Above a robot's signal tower sits a level antenna disc, 2 mm thick and 500 mm across, and four props carry it from the 156 mm round plate on which the tower stands, 438 mm lower. Each prop starts on the plate 62 mm from the common axis and ends under the disc 162 mm from it, at 45° to the tower's sides. The tower is 390 mm high with a base of 90 x 60 mm and 70 mm round lamps, which must stay visible all round. A sideways push of 200 N on the disc is the worst load, outdoors, and the yearly need is four.

The lamps must be seen from every side, so the props should be thin: solid 10 mm round bar, where a tube of the same stiffness would be thicker. Each is 449 mm long and leans 12.9° outward, away from the lamps.

The 200 N push bends the props. Upright and held stiffly at both ends, each would see 11 N m, or 114 MPa. The lean raises that: the props' lines meet below the plate, so the disc tips as it sways, and the feet take more. If the 2 mm disc gave the heads no hold at all, each foot would bear 50 N at 449 mm, which is 22 N m, or 229 MPa. S235 yields at 235 MPa, so it bears even that, but with hardly anything to spare. Buckling would need about 5 kN.

Plate and disc are both level, so both ends are sawn parallel, 12.9° off square. A prop can then be fitted either way up, and one saw setting does all the cuts. The props are welded at both ends and painted with the mast.

The part in CadQuery (millimetres):

```python
"""Rear strut: one prop, drawn upright along z from the middle of its foot. In place it leans 12.9 degrees toward +x, which points away from the tower's axis."""

import cadquery as cq
from math import atan2, degrees, hypot, radians, tan

DISC_Z = 1883
STRUT_D = 10
REAR_MAST_TOP = 1437
TOWER_PLATE_T = 8
TOWER_Z = REAR_MAST_TOP + TOWER_PLATE_T
REAR_STRUT = (62, TOWER_Z), (162, DISC_Z)


def lean(ends):
    """A strut's angle from upright, and its length."""
    (r0, z0), (r1, z1) = ends
    return degrees(atan2(r1 - r0, z1 - z0)), hypot(r1 - r0, z1 - z0)


angle, length = lean(REAR_STRUT)
high = STRUT_D * tan(radians(angle))

mitres = (
    cq.Workplane("XZ")
    .polyline([(-STRUT_D, -high), (STRUT_D, high), (STRUT_D, length + high), (-STRUT_D, length - high)])
    .close()
    .extrude(STRUT_D, both=True)
)

result = (
    cq.Workplane("XY")
    .workplane(offset=-STRUT_D)
    .circle(STRUT_D / 2)
    .extrude(length + 2 * STRUT_D)
    .intersect(mitres)
)
```
